If the traverse drive runs away, the carriage must end against something solid before it reaches the column. That is this part's job.

It sits under the boom on a steel pad 70 mm wide and 20 mm thick. Take the pad's inner end as x = 0. A guide rail starts at x = 75, so the room for your part ends there. The carriage's edge comes in from the rail's side and must meet the buffers at x = 70. That edge lies between 55 and 94 mm below the pad's face.

Use two of our standard buffers: 24 mm across, 20 mm long, M8 stud of 12 mm. The carriage brings 350 kg at 133 mm/s, and the drive can keep pushing with 5.5 kN. Dusty hall; 60 a year.

The carriage's edge passes well below the pad, so the stop is a block 90 mm high with its buffers 75 mm down, in the middle of that edge. It is sawn from S235 flat bar, 70 mm wide like the pad and 45 mm long.

Two M10 screws hold it. The carriage arrives with 350 x 0.133² / 2 = 3.1 J, and the drive pushes on with 5.5 kN while the buffers give, say by 6 mm. Taken as springs, they then press with 2 x (3.1 + 5.5 x 6) / 6 = 12 kN. At 75 mm that tips the block about its rear edge, 15 mm from the screws, which pulls each with 12 x 75 / 15 / 2 = 30 kN. An M10 of class 8.8 is tightened to only about 28 kN, so these must be class 10.9, tightened with 65 N m to about 40 kN. Deep counterbores leave 35 mm under the heads, so short screws do.

The screws aren't in the middle: 15 mm lies behind them and 30 mm in front. The front needs that for the buffers' M8 threads, whose drilled ends stop 3 mm short of the counterbores. The buffer face comes to x = 50, and 20 mm of buffer makes up the rest.

The model, in build123d:

```python
"""Traverse stop. Here x = 0 is the line of the screws, 20 mm from the pad's inner end; z = 0 is the pad's face, and z points down from it."""

from collections import namedtuple
from build123d import *

PITCH = {3: 0.5, 4: 0.7, 5: 0.8, 6: 1, 8: 1.25, 10: 1.5, 12: 1.75, 16: 2, 18: 1, 20: 2.5}  # ISO 261; M18 x 1 for switches
CLEAR = {3: 3.4, 4: 4.5, 5: 5.5, 6: 6.6, 8: 9, 10: 11, 12: 13.5, 16: 17.5, 20: 22}  # ISO 273
SINK = {3: 6.5, 4: 8, 5: 10, 6: 11, 8: 15, 10: 18, 12: 20, 16: 26}  # DIN 974
CUT = Mode.SUBTRACT
ORIGIN = [(0, 0)]
WAYS = {"+X": (1, 0, 0), "-X": (-1, 0, 0), "+Y": (0, 1, 0), "-Y": (0, -1, 0), "+Z": (0, 0, 1), "-Z": (0, 0, -1)}


def facing(way, x=0, y=0, z=0, turn=0):
    """A frame whose z looks along way. On upright faces its y points up."""
    across = {"+X": "+Y", "-X": "-Y", "+Y": "-X", "-Y": "+X", "+Z": "+X", "-Z": "+X"}[way]
    return Plane((x, y, z), WAYS[across], WAYS[way]).location * Rot(0, 0, turn)


def up(z=0):
    return Pos(0, 0, z)


def grid(xs, ys):
    return [(x, y) for x in xs for y in ys]


def both(half, middle=0):
    return middle - half, middle + half


def on(frame, points):
    return [frame * Pos(x, y) for x, y in points]


Guide = namedtuple("Guide", "size width height screw sink pitch count block_width block_length total holes block_screw thread")
TRAVERSE_GUIDE = Guide(35, 34, 29, 8, 12, 80, 32, 70, 112, 55, grid(both(25), both(25)), 8, 12)
Buffer = namedtuple("Buffer", "name d length stud grams")
BUFFER = Buffer("Buffer", 24, 20, 8, 20)
BUFFER_STUD = 12
STOP_FACES, STOP_GRIP, STOP_SCREWS = (-15, 30), 35, grid((0,), both(22))
TRAVERSE_PAD_W = 70
TRAVERSE_BUFFERS = grid(both(15), (TRAVERSE_GUIDE.total + 20,))  # on the carriage's edge
Bore = namedtuple("Bore", "at along d depth through kind")
HOLES = []  # the hole table of the piece that was last drawn


def disc(frame, d, z0, z1, mode=Mode.ADD, at=ORIGIN):
    with Locations(*on(frame * up((z0 + z1) / 2), at)):
        Cylinder(d / 2, abs(z1 - z0), mode=mode)


def block(xs, ys, zs, mode=Mode.ADD):
    with Locations(tuple(sum(span) / 2 for span in (xs, ys, zs))):
        Box(*(abs(b - a) for a, b in (xs, ys, zs)), mode=mode)


def drill(frame, points, d, depth, through=True, kind="drill"):
    """Holes into the face that the frame lies on. kind: drill, ream or flat (a counterbore or spot face)."""
    disc(frame, d, -depth, 0, CUT, points)
    HOLES.extend(Bore(p.position, -Plane(frame).z_dir, d, depth, through, kind) for p in on(frame, points))


def tap(frame, points, size, depth, through=False):
    drill(frame, points, size, depth, through, "tap")
    if not through:
        disc(frame, size - PITCH[size], -depth - 3 * PITCH[size], 0, CUT, points)


def counterbore(frame, points, size, thickness, sink=None):
    drill(frame, points, CLEAR[size], thickness)
    drill(frame, points, SINK[size], sink or size + 1, False, "flat")


height = TRAVERSE_BUFFERS[0][1] + 15
with BuildPart() as stop:
    block(STOP_FACES, both(TRAVERSE_PAD_W / 2), (0, height))
    counterbore(up(height), STOP_SCREWS, 10, height, height - STOP_GRIP)
    tap(facing("+X", STOP_FACES[1]), TRAVERSE_BUFFERS, BUFFER.stud, BUFFER_STUD + 2)

result = stop.part
```
